Four ornamental wheels on a toy car spin freely and hang just clear of the ground; each needs something to turn on and to keep it there. Measure outward from the end face of the chassis's ABS boss, which is 3.3 mm across. The boss has a 1.48 mm hole, tight for the first 4 mm, with its mouth widened to 1.7. The polypropylene wheel has a 2.0 mm bore from 0.1 to 2.7 mm, and its outer face lies at 3.6, beyond which nothing should stick out. No drive passes through, but the wheel must stay on when the car falls from a ceiling. The car sells 200,000 a year, which makes 800,000 of these.

A headed pin does both jobs in one piece. At 800,000 a year it is cold headed from steel wire: the first blow reduces the shank, the second upsets the head.

The shank is 1.5 mm across and 4 mm long, pressed into the tight part of the hole, and knurled to hold there. Its tip is chamfered to find the hole. A plain shank would have only 0.02 mm of press, which a hole moulded 0.02 mm too wide uses up, and the wheel could then drop off with its pin. So a straight knurl, rolled after heading to 1.56 mm over the crests, runs from 1 to 3.4 mm below the step. In that wider hole its crests still bite 0.03 mm deep. The journal is 1.8 mm across, so the wheel turns with 0.1 mm of play all round. It is 2.8 mm long for a hub of 2.6, so the head can't pinch the wheel.

The step between shank and journal stops the pin on the boss. With the mouth at 1.7 mm it bears on a very narrow ring, so it is a depth stop for gentle pressing and no more. The head, 3.2 mm across, overlaps the bore by 0.6 mm a side. It is 0.7 mm thick and ends at 3.5 mm, inside the wheel's face.

The model, in build123d:

```python
"""Stub pin."""

from build123d import *

LEAD = 0.3  # lead-in chamfers
STUB_PIN_D = 1.5
STUB_GRIP = 4
KNURL, KNURL_L = 0.03, 2.4  # how far the shank's knurl stands out, and its length
STUB_JOURNAL, STUB_HEAD = (1.8, 2.8), (3.2, 0.7)


def lathe(outline):
    """A body turned about z from its half section: radius, z."""
    with BuildPart() as body:
        with BuildSketch(Plane.XZ) as section:
            Polygon(*outline, align=None)
        revolve(section.sketch, Axis.Z)
    return body.solid()


STUB_PROFILE = [(0, -STUB_GRIP), (STUB_PIN_D / 2 - 0.2, -STUB_GRIP), (STUB_PIN_D / 2, LEAD - STUB_GRIP), (STUB_PIN_D / 2, 0), (STUB_JOURNAL[0] / 2, 0),
                (STUB_JOURNAL[0] / 2, STUB_JOURNAL[1]), (STUB_HEAD[0] / 2, STUB_JOURNAL[1]), (STUB_HEAD[0] / 2, STUB_JOURNAL[1] + STUB_HEAD[1] - 0.25),
                (STUB_HEAD[0] / 2 - 0.4, STUB_JOURNAL[1] + STUB_HEAD[1]), (0, STUB_JOURNAL[1] + STUB_HEAD[1])]

with BuildPart() as pin:
    add(lathe(STUB_PROFILE))
    # The straight knurl holds the shank even in a hole moulded a little wide
    with BuildSketch(Plane.XY.offset(2 * LEAD - STUB_GRIP)):
        with PolarLocations(STUB_PIN_D / 2 - KNURL, 10, 18):
            RegularPolygon(2 * KNURL, 4)
    extrude(amount=KNURL_L)

result = pin.part
```
